- Carries the toothed pusher of a french fry cutter along two level guide rods, 15 mm thick and 160 mm apart.
- Datum: its front face, midway between the rods.
- Bushes: per rod one 20 and one 25 mm long, 17 mm outside. Cutting drags them rearward.
- Stop faces round the rods are 217 mm apart; travel at least 155 mm.
- Pusher: a hollow square on its corner, 86 mm inside, 1.5° taper, floor 14 mm ahead. Its M5 boss, up to 11 mm thick, lies 37 mm above centre and reaches 6.2 mm behind the datum. An M5 × 25 thumb screw enters from behind.
- Link mount: pad 27 × 52 mm, 10 mm behind the datum, M5 screws 18 mm above and below centre.
- Trough: 90° V, sides 48.5 mm from centre.
- Loads: pusher 3,300 N; front stop 2,950 N; rear stop 4,000 N.
- Wet, food contact. 20,000 a year.

The carriage takes a push at its centre and passes it to the pusher, or at the stop to its two ends. It is die cast in aluminium A380, hollow from the front, and powder coated.

The centre is a plate 88 mm square on its corner, 4.5 mm clear of the trough. A raised register, 85.2 mm across its flats and 14 mm high, locates the pusher with 0.4 mm play a side and bears on its floor, so the thumb screw carries no cutting force.

At the rear stop each side carries 2,000 N, or 65 Nm where the arm leaves the plate, 32.5 mm from the rod. The arms are therefore 16.8 mm deep against the plate's 10.

The sleeves are 47 mm long, which leaves 170 mm of travel. Each is bored 17 mm for 45.3 mm, then 16 mm, so a shoulder holds the bushes against the drag. A post 14 mm high gives fingers room at the thumb screw.

CAD program (CadQuery, mm):

```python
"""Carriage, lying on its front face: the origin is the brief's datum, y runs up and z to the rear."""

from math import asin, cos, radians, sin, sqrt, tan

import cadquery as cq

ROD_X = 80
WALL = 3
DRAFT = 3
BLEND = 1.5
FRAME_DRAFT = 2
PUSHER = 92
PUSHER_T = 17
PUSHER_WALL = 3
PUSHER_DRAFT = 1.5
PLATE, PLATE_R, PLATE_T, ARM_H, ARM_T, RAMP_X = 88, 4, 10, 27, 17, (36, 47.5)
SLEEVE_D, SLEEVE_END_D, SLEEVE_L, SLEEVE_BORE, SLEEVE_CHAMFER = 29.5, 25.5, 47, 16, 0.7
REGISTER_PLAY, REGISTER_X, RIB_T, RIB_Z, CARRIAGE_WALL = 0.8, 44, 3.5, 11.5, 3.5
ARM_CELL_W, ARM_CELL_PITCH, SCREW_BOSS_D = 6, 11.2, 10
PUSHER_GAP = 0.3  # the pusher seats on the register alone; its rim and boss stand clear
MOUNT_SCREW_Z, PLATE_TIP = 18, 50
THUMB_Z, THUMB_POST_D, THUMB_POST_L = 37, 11, 14  # a post holds the thumb screw's head clear of mount and links
BUSH_OD, BUSH_L, LONG_BUSH_L, BUSH_SUNK = 17, 20, 25, 0.3  # ISO 3547; the cut drags them against a shoulder in the sleeve
CLEAR = {3: 3.4, 5: 5.5}
TAP_DRILL = {3: 2.5, 4: 3.3, 5: 4.2}
MOUNT_TAP = (11, 13)
REGISTER, HOLLOW_H = PUSHER - 2 * PUSHER_WALL - REGISTER_PLAY, PUSHER_T - PUSHER_GAP - PUSHER_WALL
REGISTER_H, CELL_FLOOR = HOLLOW_H + PUSHER_GAP, PLATE_T - CARRIAGE_WALL
BUSH_SEAT_L = BUSH_SUNK + LONG_BUSH_L + BUSH_L


def slope(angle):
    return tan(radians(angle))


def outline(corners, radius):
    """A polygon with all corners rounded but those at its two ends in x."""
    return cq.Sketch().polygon(corners + corners[:1]).vertices("not (<X or >X)").fillet(radius)


def eased(wires, radius):
    """The pending wires with their corners rounded."""
    return wires.offset2D(-radius).offset2D(radius)


def tapped(d, depths):
    """A tapped blind hole with the drill's point, from z = 0 down."""
    drill = TAP_DRILL[d] / 2
    return (
        cq.Workplane("XZ")
        .polyline([
            (0, 0), (0, -depths[1] - drill / slope(59)), (drill, -depths[1]),
            (drill, -depths[0]), (d / 2, -depths[0]), (d / 2, 0),
        ])
        .close()
        .revolve()
    )


# plate with its two arms
reach = PLATE / sqrt(2)
half = [
    (reach - PLATE_TIP, -PLATE_TIP), (reach - ARM_H / 2, -ARM_H / 2), (ROD_X, -ARM_H / 2),
    (ROD_X, ARM_H / 2), (reach - ARM_H / 2, ARM_H / 2), (reach - PLATE_TIP, PLATE_TIP),
]
plate = (
    cq.Workplane("XY")
    .placeSketch(outline(half + [(-x, -y) for x, y in half], PLATE_R))
    .extrude(ARM_T, taper=DRAFT)
)
low, high = RAMP_X
half = [(low, PLATE_T), (high, ARM_T - 0.2), (ROD_X + 1, ARM_T - 0.2), (ROD_X + 1, ARM_T + 1)]
ramps = (
    cq.Workplane("XZ")
    .placeSketch(outline(half + [(-x, z) for x, z in half[::-1]], 4))
    .extrude(PLATE, both=True)
)
plate = plate.cut(ramps)
plate = (
    plate.edges()
    .filter(lambda e: e.Center().z > PLATE_T - 0.1 and abs(e.tangentAt(0.5).y) < 0.999)
    .fillet(1.5)
)

# stands in the pusher's hollow back and locates it
reach = REGISTER / sqrt(2)
register_y = PLATE_TIP - 1
half = [
    (reach - register_y, -register_y), (REGISTER_X, REGISTER_X - reach),
    (REGISTER_X, reach - REGISTER_X), (reach - register_y, register_y),
]
register = (
    eased(cq.Workplane("XY").polyline(half + [(-x, -y) for x, y in half]).close(), PLATE_R)
    .extrude(REGISTER_H, taper=PUSHER_DRAFT)
    .faces(">Z").edges().fillet(1.1)
    .mirror("XY")
)

# sleeves
sleeve = cq.Solid.makeCone(SLEEVE_D / 2, SLEEVE_END_D / 2, SLEEVE_L)
sleeves = cq.Workplane("XY").rarray(2 * ROD_X, 1, 2, 1).eachpoint(lambda loc: sleeve.moved(loc))
carriage = plate.union(register).union(sleeves)
carriage = (
    carriage.edges()
    .filter(lambda e: 1 < e.Center().z < ARM_T and abs(e.Center().x) > ROD_X - SLEEVE_D / 2)
    .fillet(BLEND)
)
carriage = carriage.edges(">Z").fillet(1.5)

# thumb screw post
post = cq.Solid.makeCone(
    THUMB_POST_D / 2 + THUMB_POST_L * slope(DRAFT), THUMB_POST_D / 2, THUMB_POST_L,
    cq.Vector(0, THUMB_Z, PLATE_T),
)
carriage = carriage.union(cq.Workplane(obj=post))
carriage = carriage.edges(cq.selectors.NearestToPointSelector((0, THUMB_Z, PLATE_T))).fillet(BLEND)

# cells between the ribs of the register
cell_h = REGISTER_H + CELL_FLOOR
inner_cells = (
    cq.Workplane("XY", origin=(0, 0, -REGISTER_H))
    .rarray(1, RIB_Z, 1, 2)
    .rect(2 * (REGISTER_X - WALL) - 4, RIB_Z - RIB_T - 4)
    .offset2D(2)
    .extrude(cell_h, taper=FRAME_DRAFT)
    .faces(">Z").edges().fillet(1)
)

# the outer cells run around the screw bosses
reach = REGISTER / sqrt(2) - WALL * sqrt(2)
near, far = RIB_Z + RIB_T / 2, register_y - WALL
boss_r = (SCREW_BOSS_D - 1) / 2
boss_low, boss_high = MOUNT_SCREW_Z - 2, MOUNT_SCREW_Z
foot = asin((boss_low - near) / boss_r)
foot_x = boss_r * cos(foot)
mid_x, mid_y = boss_r * cos(foot / 2), boss_low - boss_r * sin(foot / 2)
outer_cell = (
    cq.Workplane("XY", origin=(0, 0, -REGISTER_H))
    .moveTo(foot_x, near)
    .lineTo(reach - near, near)
    .lineTo(reach - far, far)
    .lineTo(far - reach, far)
    .lineTo(near - reach, near)
    .lineTo(-foot_x, near)
    .threePointArc((-mid_x, mid_y), (-boss_r, boss_low))
    .lineTo(-boss_r, boss_high)
    .threePointArc((0, boss_high + boss_r), (boss_r, boss_high))
    .lineTo(boss_r, boss_low)
    .threePointArc((mid_x, mid_y), (foot_x, near))
    .close()
)
outer_cell = eased(outer_cell, 2).extrude(cell_h, taper=FRAME_DRAFT).faces(">Z").edges().fillet(1)

# cells in the arms
start, end = REGISTER_X + 1, ROD_X - SLEEVE_D / 2 + 3
arm_cells = (
    cq.Workplane("XY")
    .rarray(start + end, ARM_CELL_PITCH, 2, 2)
    .rect(end - start - 2 * 1.9, ARM_CELL_W - 2 * 1.9)
    .offset2D(1.9)
    .extrude(ARM_T - CARRIAGE_WALL + 1, taper=DRAFT)
    .faces(">Z").edges().fillet(1)
)
carriage = carriage.cut(inner_cells).cut(outer_cell).cut(outer_cell.mirror("XZ")).cut(arm_cells)

# cored holes in the front ends of the screw bosses
cores = (
    cq.Workplane("XY", origin=(0, 0, -REGISTER_H))
    .rarray(1, 2 * MOUNT_SCREW_Z - 2, 1, 2)
    .circle(5 / 2)
    .extrude(6.5, taper=1.5)
)
carriage = carriage.cut(cores)

# sleeve bores with the seats of the bushes
bore = (
    cq.Workplane("XZ")
    .polyline([
        (0, 0),
        (BUSH_OD / 2 + SLEEVE_CHAMFER, 0),
        (BUSH_OD / 2, SLEEVE_CHAMFER),
        (BUSH_OD / 2, BUSH_SEAT_L),
        (SLEEVE_BORE / 2, BUSH_SEAT_L),
        (SLEEVE_BORE / 2, SLEEVE_L - SLEEVE_CHAMFER),
        (SLEEVE_BORE / 2 + SLEEVE_CHAMFER, SLEEVE_L),
        (0, SLEEVE_L),
    ])
    .close()
    .revolve()
)
for x in (-ROD_X, ROD_X):
    carriage = carriage.cut(bore.translate((x, 0, 0)))

# screw holes
thumb_hole = (
    cq.Workplane("XY", origin=(0, THUMB_Z, 0))
    .circle(CLEAR[5] / 2)
    .extrude(PLATE_T + THUMB_POST_L)
)
carriage = carriage.cut(thumb_hole)
for z in (-MOUNT_SCREW_Z, MOUNT_SCREW_Z):
    carriage = carriage.cut(tapped(5, MOUNT_TAP).translate((0, z, PLATE_T)))

result = carriage
```
